Two shafts cross at 90°, 31.82 mm apart, and must turn at the same speed. One is a worm shaft that a motor turns at up to 3,000 rpm; the other leads to a handwheel for fine setting. I want one gear design that serves on both. Each shaft has a ground seat of 16.04 mm, 12 mm long, and the gear may be no wider than that seat. The most torque that passes is 1.2 N m, where the handwheel's overload detent lets go; under power the second shaft only idles. The lower gear dips into oil. There are two in a machine, so 80 a year.

Equal speeds on crossed shafts allow two identical gears if both have right-handed teeth at 45°. Each then has a pitch diameter equal to the shaft distance, 31.82 mm. With a normal module of 1.5 that is 15 teeth.

The teeth touch at a point and slide fast, at about 5 m/s · √2 = 7 m/s at 3,000 rpm. The force is small, 1.2/0.0159 = 75 N. Hard, smooth flanks matter more than strength, so I hob the gear from 16MnCr5 and case-harden it.

It is 12 mm wide, the whole seat. The bore is ground to 16.00 mm and pressed on with 0.04 mm of interference, which holds over 50 N m at a friction of 0.1. That saves a keyway, which would cut into the 6 mm of metal between bore and tooth root. A 0.8 mm lead-in at both ends starts the press fit from either side.

The model, in CadQuery:

```python
"""Helical gear."""

import math
import cadquery as cq

CROSS_MODULE = 1.5
CROSS_TEETH = 15
CROSS_WIDE = 12
CROSS_D = CROSS_MODULE * CROSS_TEETH * math.sqrt(2)


def polar(r, angle):
    return (r * math.cos(math.radians(angle)), r * math.sin(math.radians(angle)))


def teeth(plane, module, count, backlash, turn=0, pressure=20, addendum=None):
    """The outline of an involute gear; the first tooth points along x, turned by turn."""
    pitch_r, angle, high = module * count / 2, math.radians(pressure), addendum or module
    base, tip, root = pitch_r * math.cos(angle), pitch_r + high, pitch_r - 1.25 * high

    def involute(r):
        a = math.acos(min(base / r, 1))
        return math.tan(a) - a

    def half(r):
        return math.degrees((math.pi * module / 2 - backlash) / (2 * pitch_r) + involute(pitch_r) - involute(r))

    foot = max(base, root)
    outline = plane.moveTo(*polar(foot, turn - half(foot)))
    for k in range(count):
        at = turn + 360 * k / count
        after = at + 360 / count
        outline = (
            outline.threePointArc(polar(pitch_r, at - half(pitch_r)), polar(tip, at - half(tip)))
            .lineTo(*polar(tip, at + half(tip)))
            .threePointArc(polar(pitch_r, at + half(pitch_r)), polar(foot, at + half(foot)))
            .lineTo(*polar(root, at + half(foot)))
            .lineTo(*polar(root, after - half(foot)))
        )
        if k < count - 1:
            outline = outline.lineTo(*polar(foot, after - half(foot)))
    return outline.close()


def seat_bore(d, wide, lead=0.5):
    """A bore along z with a lead-in at each end."""
    low, top = -wide / 2, wide / 2
    return (
        cq.Workplane("XZ")
        .polyline([
            (0, low),
            (d / 2 + lead, low),
            (d / 2, low + lead),
            (d / 2, top - lead),
            (d / 2 + lead, top),
            (0, top),
        ])
        .close()
        .revolve(360, (0, 0, 0), (0, 1, 0))
    )


def make_helical_gear():
    pressure = math.degrees(math.atan(math.tan(math.radians(20)) * math.sqrt(2)))
    twist = 360 * CROSS_WIDE / (math.pi * CROSS_D)
    plane = cq.Workplane("XY", origin=(0, 0, -CROSS_WIDE / 2))
    return (
        teeth(plane, CROSS_D / CROSS_TEETH, CROSS_TEETH, 0.15, -twist / 2, pressure, CROSS_MODULE)
        .twistExtrude(CROSS_WIDE, twist)
        .cut(seat_bore(16, CROSS_WIDE, lead=0.8))
    )


result = make_helical_gear()
```
